- Closes the open side of a greased wrist reducer and carries its belt-driven input shaft at up to 5000 rpm. 300 a year.
- Datum: the reducer's open face, z outward.
- Reducer: Ø73, recess Ø40 x 2.5 deep, eight M3 on Ø65, an O-ring of Ø53 in its face. Its wave generator reaches up to z −6.
- Shaft bearings: two, 8 x 19 x 6, at z 0.5 to 6.5 and 12 to 18, with a spacer between. Shaft seal: 12 x 19 x 4, at z −5 to −1. A 19 mm bore circlip (groove Ø20 x 1.1) lies between seal and bearing. All go in from the reducer side.
- The belt wheel is a cup of Ø24 inside, from z 13.5 to its floor at 20.5. The belt loads the shaft with 35 N at z 17.5.

The belt pulls at z 17.5, so the outer bearing has to sit right under it, inside the wheel's cup. That calls for a slim boss: Ø23 outside and Ø19 inside, with a 2 mm wall, ending at z 19.5, 1 mm short of the cup's floor.

Seal, circlip, bearings and spacer share one Ø19 bore, open toward the reducer. A 1.5 mm lip at the outer end stops the bearings, and the circlip holds them from behind. The bore starts at z −5, 1 mm clear of the wave generator.

A 4 mm plate of Ø73 covers the O-ring and takes the eight screws. A spigot 2 mm deep, 0.03 mm under the recess, centres the cap.

The bearing seat must run true to the spigot, so both are turned in one chucking. 6061 is light, cuts cleanly and is ample for 35 N.

The part in build123d (millimetres):

```python
"""Wrist input cap."""

import math
from collections import namedtuple
from build123d import *

DOWN = (Align.CENTER, Align.CENTER, Align.MAX)


def circle(diameter, count, start=0):
    """The points of a bolt circle."""
    return [(diameter / 2 * math.cos(t), diameter / 2 * math.sin(t)) for t in (math.radians(start + 360 * k / count) for k in range(count))]


Cup = namedtuple("Cup", "outside flange bolt_circle screw body nose hub hub_circle hub_thread pitch recess seal")
CUP_14 = Cup(73, 7, 65, 3, 56, 23, 31, 23, 4, 36, 40, 53)
PILOT = 2
PLAY = 0.03
Bearing = namedtuple("Bearing", "bore outside width")
BEARING_698 = Bearing(8, 19, 6)
CAP_START, CAP_PLATE, CAP_HEIGHT, CAP_LIP, CAP_BOSS = -5, 4, 19.5, 1.5, 23
BEARING_START, BEARING_END = 0.5, CAP_HEIGHT - CAP_LIP
CLEARANCE = {2.5: 2.9, 3: 3.4, 4: 4.5, 5: 5.5}
LEAD_IN = 0.5


def turned(profile):
    """A solid of revolution about z from (radius, height) points; a third number rounds that corner."""
    with BuildPart() as body:
        with BuildSketch(Plane.XZ) as section:
            Polygon(*[point[:2] for point in profile], align=None)
            for radius, height, rounding in (point for point in profile if len(point) == 3):
                fillet(section.vertices().sort_by_distance((radius, height))[0], rounding)
        revolve(axis=Axis.Z)
    return body.part


def post(place, diameter, length, mode=Mode.ADD):
    """Adds a cylinder that starts at a face and runs into the piece behind it."""
    with Locations(place):
        Cylinder(diameter / 2, length, align=DOWN, mode=mode)


def holes(at, points, diameter, depth):
    """Cuts holes from a face into the piece that is being built."""
    with Locations(*[at * Pos(x, y) for x, y in points]):
        Cylinder(diameter / 2, depth, align=DOWN, mode=Mode.SUBTRACT)


CIRCLIP_GROOVE = (20, 1.1)


def input_cap_profile(unit):
    rim, spigot, seat, boss = unit.outside / 2, (unit.recess - PLAY) / 2, BEARING_698.outside / 2, CAP_BOSS / 2
    return [(seat, CAP_START + LEAD_IN), (seat + LEAD_IN, CAP_START), (boss + 1, CAP_START), (boss + 1, -PILOT), (spigot - LEAD_IN, -PILOT), (spigot, LEAD_IN - PILOT), (spigot, 0), (rim, 0),
            (rim, CAP_PLATE), (boss, CAP_PLATE), (boss, CAP_HEIGHT - LEAD_IN), (boss - LEAD_IN, CAP_HEIGHT), (seat - CAP_LIP, CAP_HEIGHT), (seat - CAP_LIP, BEARING_END), (seat, BEARING_END)]


unit = CUP_14

with BuildPart() as cap:
    add(turned(input_cap_profile(unit)))
    post(Pos(0, 0, BEARING_START), *CIRCLIP_GROOVE, Mode.SUBTRACT)
    holes(Pos(0, 0, CAP_PLATE), circle(unit.bolt_circle, 8), CLEARANCE[unit.screw], CAP_PLATE)

result = cap.part
```
